- Job: the body of a shaft collar, a movable shoulder that stops a hub from drifting along a shaft.
- Shaft: 20 mm diameter, h6 to h9, plain soft steel. The body slides on over its end. All radii below are from the shaft axis.
- Locking screw: one headless M6 x 1, 6 mm long, radial. When locked, its point is at radius 10 mm, its full thread runs from 11.5 to 15.4 mm and its outer end is at 16 mm. That end may stand at most 0.5 mm above the body.
- Hub: flat steel face, 35 mm across, against either side. Both sides square to the bore within 0.1 mm.
- Loads: 4,170 N from the screw, held permanently and returned by the opposite side of the bore; 1,000 N thrust either way.
- Room: 12 mm along the shaft, 36 mm circle. Mass under 49 g.
- Dry indoor hall, no rust.
- 20,000 a year.

The permanent screw force sets the section, because it bends the body most where the screw passes through.

A 32 mm outside puts the surface at radius 16 mm, level with the screw's end, and leaves a 6 mm wall. At 10.5 mm wide, 4.5 mm of metal remains beside the thread. Its plastic moment is 4.5 x 6² / 4 x 375 = 15,200 N mm (14,700 after chamfers and countersink), against 0.318 x 4,170 x 13 - 4,170 x 6 / 8 = 14,100 applied. The hole's edge may yield slightly, so I want a ductile steel. The ring weighs about 39 g.

I turn it from 32 mm bright bar in 11SMnPb30, leaving the outside as drawn. Bore and faces are cut in one chucking for squareness. The M6 hole goes through one wall at mid-width, so both strips are equal. Its 6.8 mm countersink clears the thread even where the round falls away. All four rims have 0.4 mm chamfers. Zinc plating keeps off rust, and the bore finishes at 20 H8.

The part in CadQuery (millimetres):

```python
"""Ring. Centred on the Z axis, with the tapped hole toward +Y."""

import cadquery as cq

BORE = 20  # ISO 286 H8 after plating, for a shaft of h6 to h9
OUTSIDE = 32  # bright bar, h9, as drawn
WIDTH = 10.5  # narrower than the 14 of DIN 705
CHAMFER = 0.4  # all four rims
MOUTH = 6.8  # countersink at the crown; it clears the thread where the outside falls away, too
MOUTH_ANGLE = 90
THREAD = 6

ring = (
    cq.Workplane("XY", origin=(0, 0, -WIDTH / 2))
    .circle(OUTSIDE / 2)
    .circle(BORE / 2)
    .extrude(WIDTH)
    .edges("%CIRCLE")
    .chamfer(CHAMFER)
)

# M6 x 1, ISO 965 6H, through one wall at mid-width
ring = ring.copyWorkplane(cq.Workplane("ZX", origin=(0, OUTSIDE / 2, 0))).cskHole(
    THREAD, MOUTH, MOUTH_ANGLE, depth=OUTSIDE / 2
)

result = ring
```
